Between the earthed steel floor of a 575 V switch box and the 174 x 265 mm insulating plate that carries its poles, this part must cover the live screw heads sunk 2.8 mm deep in the plate's underside, and three more in an insulator set flush in the floor, 108 mm along. With the box's centre as datum, the plate's middle lies 5.5 mm along, four M5 screws pass at 37 mm either side, -54 and 80 mm along, nuts 8.7 mm across and 2 mm high stand at 65 mm either side, 132 mm along, and pin heads of 7.5 mm lie at (75, -70) and (-90, 94). The heels of live lugs reach to -132 mm, 8 mm above the part, and need 12.7 mm of air to the floor, while 5.4 mm leads rise at 146.5 mm; 2,000 a year, dry indoor use.

Vulcanised fibre, 2 mm thick, insulates well enough in a dry place and is cut in one stroke by a steel-rule die.

The outline is 198 x 283 mm, larger than the plate. At the load end the lugs' heels decide it. Straight down they would have only 8 + 2 = 10 mm to the steel. The sheet runs 8 mm past them, to -140 mm, so the shortest way is 11.3 mm to its edge and 2 mm down: 13.3 mm, just over the 12.7 mm asked. At the line end it stops at 143 mm, because the leads' near sides rise at 143.8 mm.

Eight holes clear the screws, nuts and pin heads. All are 9.5 mm, set by the 8.7 mm nuts, which the sheet's thickness just matches, so the plate lies flat. Elsewhere the sheet is unbroken under the live heads. Those in the plate stay about 5 mm above the floor with the fibre between, and a voltage test must confirm that this is enough.

The model, in build123d:

```python
"""Backing sheet."""

from build123d import *

POLARIZERS = [(75, -70), (-90, 94)]
STAB_SCREWS = [(-65, 132), (65, 132)]
FIBRE = 2
BASE_W = 174
BASE_L = 265
BASE_SCREW_X = 37
BASE_SCREWS = [(s * BASE_SCREW_X, y) for y in (-54, 80) for s in (-1, 1)]
CUT = Mode.SUBTRACT

with BuildPart() as sheet:
    with BuildSketch():
        with Locations((0, 1.5)):
            RectangleRounded(BASE_W + 24, BASE_L + 18, 1)
        with Locations(BASE_SCREWS + STAB_SCREWS + POLARIZERS):
            Circle(9.5 / 2, mode=CUT)
    extrude(amount=FIBRE)

result = sheet.part
```
